Background: in a small slide table, two caged rows of rollers run along the flanks of a fixed rail. The rows can creep, and something at each end of the rail must keep them from running out.

Measured from the rail's centre line, at roller height:

- The rail's end face is 15 mm wide and has two M2 threads, 3.5 mm either side.
- The cages' middles lie 8.1 mm either side. Each cage end is a plastic diamond 3.7 mm high, its side corners cut off to leave it 3 mm wide, on an upright strip 6 mm high and 0.8 mm thick.
- Similar plates on the moving guides pass by, with their edges 8.3 mm from the centre line.
- Free height is 3.5 mm up and 3.5 mm down.
- Free depth in front of the rail is 3.5 mm, screw heads included.
- A crept cage pushes with about 40 N.
- 10,000 are needed a year. The place is greasy and cannot be repainted.

The plate has to reach far enough sideways to catch the cages, yet miss the plates that pass it. At 15.8 mm wide its edges stand 7.9 mm from the middle, which leaves 0.4 mm to the moving plates. It then covers about 2.8 mm² of each cage's end, so 40 N presses on the plastic with 14 MPa.

A flat part at 10,000 a year is blanked from strip, then drilled and countersunk. Stainless 304 needs no coating.

The strip is 2 mm thick. That takes the whole head of a countersunk M2 screw, 4.4 mm across, so nothing stands out in front and 1.5 mm of the free depth remains. The height of 5.5 mm leaves 0.75 mm above and below. The corners have a 1 mm radius. The plate is symmetrical, so one part serves both ends of the rail.

The part in CadQuery (millimetres):

```python
"""Rail stopper."""

import cadquery as cq

CLEARANCE = {2: 2.2, 3: 3.4, 4: 4.5}
RACE_GAP = 1.2  # between rail and guide
RAIL_W = 15
RACE_Y = (RAIL_W + RACE_GAP) / 2
STOPPER_T, STOPPER_H, STOPPER_R = 2, 5.5, 1
STOPPER_GAP = 0.4  # between stoppers that pass each other; each covers 2.8 mm2 of a spacer's end
RAIL_STOPPER_W, RAIL_STOPPER_Y = 2 * RACE_Y - STOPPER_GAP, (-3.5, 3.5)
COUNTERSINK_D = 4.4  # ISO 7046 M2
width = RAIL_STOPPER_W
holes = RAIL_STOPPER_Y

result = (
    cq.Workplane("XY")
    .box(width, STOPPER_H, STOPPER_T, centered=(True, True, False))
    .edges("|Z")
    .fillet(STOPPER_R)
    .faces(">Z")
    .workplane(origin=(0, 0, STOPPER_T))
    .pushPoints([(x, 0) for x in holes])
    .cskHole(CLEARANCE[2], COUNTERSINK_D, 90)
)
```
